It lines a recess in a rover's right side, holds the battery and roofs electronics below. Datum: first post's centre, posts' outer faces, street; x rearward, y outward.

- Posts at x = 0, 100.7, 520: M4 slots at z = 242 and 330. Top rail above z = 348.
- Body side: inner face y = 77.5, opening above z = 227, M5 screw from outside at x = 361, z = 217.
- Electronics pan's end wall reaches z = 227; below z = 215 a damper stands behind x = 512.
- Battery 250 x 84 x 110 mm, 2.6 kg, middle at x = 363, strapped inwards. Its end stops take two screws each, 133.5 mm either side, 12 and 32 mm above its seat.
- Reached from outside: 22 mm switch and USB socket at x = 50, z = 305 and 252; fuse holder at x = 153, z = 299.5, back 40 x 30 mm, M4 screws 70 mm apart.
- Two 5 mm battery leads pass inwards.
- Rain. One yearly.

The recess needs a back wall for the controls and a shelf for the battery, and a roof over the electronics. One folded sheet does all three: aluminium 5052-H32, 1.9 mm, laser-cut and bent. The wall lies on the posts with six M4 screws. The shelf runs out at z = 227.5, just over the pan's wall and the opening's edge, so water runs outwards over it. But the outer bend meets the body's wall at z = 225.5, 1.5 mm below the opening's edge, and through an open joint water would seep down between lip and wall to the electronics. A bead of silicone-free polyurethane sealant therefore closes the joint, along the opening's edge as far as the shelf's end. The joint's mouth is only 0.3 mm wide, so the bead also covers the edge, sloping outwards from z = 229, just under the battery's seat at 229.4. It is laid once the body is on, cures before the battery goes in, and must be cut and renewed whenever the body comes off. Silicone won't do: its vapours can deaden the rover's hydrogen leak sensors.

A lip folds down inside the body's wall and holds an M5 clinch nut at x = 361, almost under the battery's middle. The shelf is so held at both edges; in a bump of three times gravity it carries 77 N. It is 75.6 mm deep behind an 84 mm battery, which therefore stands out by 8.4 mm; its centre stays well over the shelf.

Shelf and lip end at x = 509, ahead of the damper, while the wall goes on to the last post. The wall has 22.3 mm holes for switch and socket, a 41 x 31 mm window for the fuse holder's back, and two 8 mm grommet holes.

CAD program (CadQuery, mm):

```python
"""Battery tray. The origin lies at street level, 423.35 mm behind the first post's centre and 101 mm inside the posts' outer faces."""

import cadquery as cq

SKIN = 1.52
TRAY = 1.9
PLATE = 6.35
BEND_R = 2
BAR = 20  # slotted aluminium profile 20 x 20, slot 5
CLEAR = {2.2: 2.6, 2.5: 2.9, 4: 4.5, 5: 5.5, 6: 6.6}
CLINCH_HOLE = {4: 5.4, 5: 6.4}
SIDE_Y = 180
DECK_Z = 370
INNER_Y, UNDER_DECK = SIDE_Y - SKIN, DECK_Z - SKIN
RECESS_Z = 227
SHELF_SCREW = (-62, 217)
FRONT_X = -373
REAR_X = 147
TOWER_GAP = 68
RAIL_Y = 91
TOP_Z = UNDER_DECK - BAR / 2
POST_OFF = TOWER_GAP / 2 + PLATE + BAR / 2
POST_X = (FRONT_X - POST_OFF, FRONT_X + POST_OFF, REAR_X - POST_OFF)
SHELF_Z, SHELF_ENDS = RECESS_Z + 0.5, (POST_X[0] - BAR / 2 + 1, 86)
SHELF_WALL_SCREWS, WALL_Y = (242, 330), RAIL_Y + BAR / 2
BATTERY_AT, BATTERY_SIZE = (-60, WALL_Y + TRAY, SHELF_Z + TRAY), (250, 84, 110)
BATTERY_STOP, BATTERY_STOP_SCREWS = (16, 50, 42), (12, 32)
BOTH = (-1, 1)
BATTERY_STOP_X = [BATTERY_AT[0] + s * (BATTERY_SIZE[0] / 2 + 0.5 + BATTERY_STOP[0] / 2) for s in BOTH]
SWITCH_AT, USB_AT, PANEL_HOLE = (FRONT_X, 305), (FRONT_X, 252), 22.3  # in the right recess
FUSE_AT, FUSE_SIZE, FUSE_BACK = (-270, 299.5), (56, 48, 30), (40, 30, 8)  # the case, and its terminals behind the wall
BATTERY_LEAD_X, LEAD_Z, BATTERY_GROMMET = -216, (293, 306), 8
EAR_OUT = 7

FUSE_SCREWS = [(FUSE_AT[0] + s * (FUSE_SIZE[0] / 2 + EAR_OUT), FUSE_AT[1]) for s in BOTH]
STOP_SCREWS = [(x, BATTERY_AT[2] + z) for x in BATTERY_STOP_X for z in BATTERY_STOP_SCREWS]


def side_shelf():
    """A wall on the posts with a shelf out to the cover, which roofs the electrics"""
    top, outer_r = TOP_Z - BAR / 2 - 4, BEND_R + TRAY
    lip_y, lip_z = INNER_Y - TRAY, SHELF_SCREW[1] - 10
    shelf = (
        cq.Workplane("YZ", origin=(SHELF_ENDS[0], 0, 0))
        .moveTo(WALL_Y, top)
        .lineTo(WALL_Y, SHELF_Z + outer_r)
        .tangentArcPoint((outer_r, -outer_r))
        .lineTo(lip_y - BEND_R, SHELF_Z)
        .tangentArcPoint((BEND_R, -BEND_R))
        .lineTo(lip_y, lip_z)
        .lineTo(INNER_Y, lip_z)
        .lineTo(INNER_Y, SHELF_Z + TRAY - outer_r)
        .tangentArcPoint((-outer_r, outer_r))
        .lineTo(WALL_Y + TRAY + BEND_R, SHELF_Z + TRAY)
        .tangentArcPoint((-BEND_R, BEND_R))
        .lineTo(WALL_Y + TRAY, top)
        .close()
        .extrude(SHELF_ENDS[1] - SHELF_ENDS[0])
    )
    x0, x1, z0 = POST_X[0] - BAR / 2 + 1, POST_X[-1] + BAR / 2 - 1, SHELF_WALL_SCREWS[0] - 8
    wall = cq.Workplane("XY", origin=(x0, WALL_Y, z0)).box(x1 - x0, TRAY, top - z0, centered=False)
    lip_hole = (
        cq.Workplane("XZ", origin=(0, INNER_Y, 0))
        .pushPoints([SHELF_SCREW])
        .circle(CLINCH_HOLE[5] / 2)
        .extrude(TRAY)
    )
    return shelf.union(wall).cut(lip_hole)


def make_battery_tray():
    """Lines the right recess, and carries the main switch, the fuses and the programming socket"""
    # the joint between the outer bend and the cover is sealed with polyurethane once the cover is on
    tray = side_shelf()
    window = (
        cq.Workplane("XZ", origin=(0, WALL_Y, 0))
        .center(*FUSE_AT)
        .rect(FUSE_BACK[0] + 1, FUSE_BACK[1] + 1)
        .extrude(-TRAY)
        .edges("|Y")
        .fillet(1)
    )
    tray = tray.cut(window)
    for d, holes in (
        (CLEAR[4], [(x, z) for x in POST_X for z in SHELF_WALL_SCREWS]),
        (PANEL_HOLE, [SWITCH_AT, USB_AT]),
        (CLINCH_HOLE[4], FUSE_SCREWS),
        (CLEAR[4], STOP_SCREWS),
        (BATTERY_GROMMET, [(BATTERY_LEAD_X, z) for z in LEAD_Z]),
    ):
        tray = tray.cut(
            cq.Workplane("XZ", origin=(0, WALL_Y, 0)).pushPoints(holes).circle(d / 2).extrude(-TRAY)
        )
    return tray


result = make_battery_tray()
```
